- One of two brackets that hang a 650 g flying cart from a cross bar under its wing.
- Sits on a rail 10 mm wide. Datum: the middle of its seat on the rail's top face.
- The rail is 9 mm thick, but only 5 mm within 13 mm of the datum, fore and aft.
- Bar: 5 mm round, crossing the rail. A spacer 7 mm across bears on the bracket's outer face.
- The flyer moves the bar to change the hanging angle by about 7 degrees, one step each way. The centre of mass is about 77 mm below the bar.
- Load: 15 N upward per bracket, for a moment, in a gust.
- Outdoors, dry.
- 300 a year, two per cart.

A step of 7 degrees at 77 mm is 77 x tan 7 = 9.5 mm, so three holes at that pitch give the choice of angles. They are drilled to 5.1 mm for the 5 mm bar.

The bracket is solid PETG, printed on its side so that the layers run round the holes. It is 41 mm long, 10 mm high and 7 mm thick. The top stands 3 mm above the holes, and 15 N shears it beside the bar at only 15 / (2 x 3.05 x 7) = 0.35 MPa.

Two screws stand 33 mm apart, which puts them beyond the rail's thin part, where they find the full 9 mm to bite in. Their heads sink into the sloping ends.

A small insert above the middle hole takes a set screw that stops the bar there. The outer holes have none.

The model, in CadQuery:

```python
"""Hang bracket."""

import cadquery as cq

M2_CLEAR = 2.4
HANG_RISE = 4.4
HANG_HOLES = 3
HANG_PITCH = 9.5
BRACKET_L, BRACKET_TOP, BRACKET_H, BRACKET_T, BRACKET_SCREWS = 41, 26, 10, 7, 33
BAR_HOLE = 5.1
BRACKET_SEAT = 2.5

side = [
    (-BRACKET_L / 2, 0),
    (BRACKET_L / 2, 0),
    (BRACKET_L / 2, 1.5),
    (BRACKET_TOP / 2, BRACKET_H),
    (-BRACKET_TOP / 2, BRACKET_H),
    (-BRACKET_L / 2, 1.5),
]

# the choice of hole sets the hanging angle
bar_holes = (
    cq.Workplane("XZ", origin=(0, 0, HANG_RISE))
    .rarray(HANG_PITCH, 1, HANG_HOLES, 1)
    .circle(BAR_HOLE / 2)
    .extrude(BRACKET_T, both=True)
)

bracket = (
    cq.Workplane("XZ")
    .polyline(side)
    .close()
    .extrude(BRACKET_T / 2, both=True)
    .edges("|Y and >Z")
    .fillet(3)
    .cut(bar_holes)
)

bracket = (
    bracket.copyWorkplane(cq.Workplane("XY", origin=(0, 0, BRACKET_H)))
    .pushPoints([(0, 0)])
    .hole(3, BRACKET_H - HANG_RISE)  # M2 insert for the set screw
    .rarray(BRACKET_SCREWS, 1, 2, 1)
    .cboreHole(M2_CLEAR, 2 * 2.3, BRACKET_H - BRACKET_SEAT)
)

result = bracket
```
